Each shaking incubator has two cross members on its floor. They carry the drive and give four people somewhere to lift the cabinet.

Measure x from the cabinet's middle, z from its underside, and y from this part's own centre line. The floor beneath has its top at z 1.5 and runs to the side walls, but in line with their openings, over a width of 75 mm, it ends at x ±485. The cabinet's side walls have their inner faces at x ±532.3, and each has an opening 75 mm wide, up to z 27, for a lifting bar. The drive plate lies on this part at z 30. M6 bolts hold it from above at x ±215, y -16. They reach down to z 22, and must come out again for service, when nobody can reach underneath. The chamber's liner also rests at z 30.

One cabinet weighs about 124 kg by estimate, so each lifted end takes 124 x 9.81 / 4 = 304 N. The drive adds up to 240 N of rotating side force, shared by both members. Make 1,200 a year.

One section can serve as drive support and lifting socket if it is hollow and open at its ends. I bend a U from 3 mm DC01 and set it open side down on the floor, which closes most of it into a box.

Inside it is 75 mm wide, in line with the openings. But 310 mm in, the nuts and bolt ends hang down to z 22 and leave 20.5 mm above the floor. A bar pushed under them would lift on the bolt ends and could burr their threads, so that they no longer come out. Beside the 11 mm nuts, on the side of positive y, 37.5 + 16 - 5.5 = 48 mm stays free up to z 27. A bar 40 mm wide and 25 mm high slides right through there and lifts on this part's top. Its top lies at z 30 for the drive plate. At 1,061 mm long it leaves 1.8 mm to each side wall for welding scatter.

Lifted at both ends with the weight spread along it, it bends with 608 N x 1,061 mm / 8 = 81 Nm. Over about 1,270 mm³ that is 64 MPa, without any help from the floor.

The two 8.7 mm holes take M6 clinch nuts, pressed in from below before welding. They lie 315 mm in from the ends, where no spanner could hold a loose nut. The part is powder-coated with the welded frame.

CAD program (OpenSCAD, mm):

```openscad
// Channel. Carries the drive and takes a lifting bar.

$fn = 96;

HALF = 535;
SKIN = 1.2;
PAN = 1.5;
SIDE = HALF - SKIN;
NOTCH_W = 75;
NOTCH_H = 27;
CHANNEL = 3;
PLATE_BOLT_X = 215;
PLATE_BOLT_Y = -16;
BOLT_D = 8.7;
BEND = 2 * CHANNEL;  // bend radius at the middle of the sheet
eps = 0.01;

// Upright profile from bottom to top, with its two top corners rounded.
module arch(w, bottom, top, r) {
    hull() {
        translate([-w / 2, bottom])
            square([w, top - r - bottom]);
        for (s = [-1, 1])
            translate([s * (w / 2 - r), top - r])
                circle(r);
    }
}

module channel_profile() {
    difference() {
        arch(NOTCH_W + 2 * CHANNEL, PAN, NOTCH_H + CHANNEL, BEND + CHANNEL / 2);
        arch(NOTCH_W, PAN - eps, NOTCH_H, BEND - CHANNEL / 2);
    }
}

x = SIDE - 2 * PAN - 0.3;

difference() {
    rotate([90, 0, 90])
        linear_extrude(2 * x, center = true)
            channel_profile();

    for (s = [-1, 1])
        translate([s * PLATE_BOLT_X, PLATE_BOLT_Y, NOTCH_H - 1])
            cylinder(d = BOLT_D, h = CHANNEL + 2);
}
```
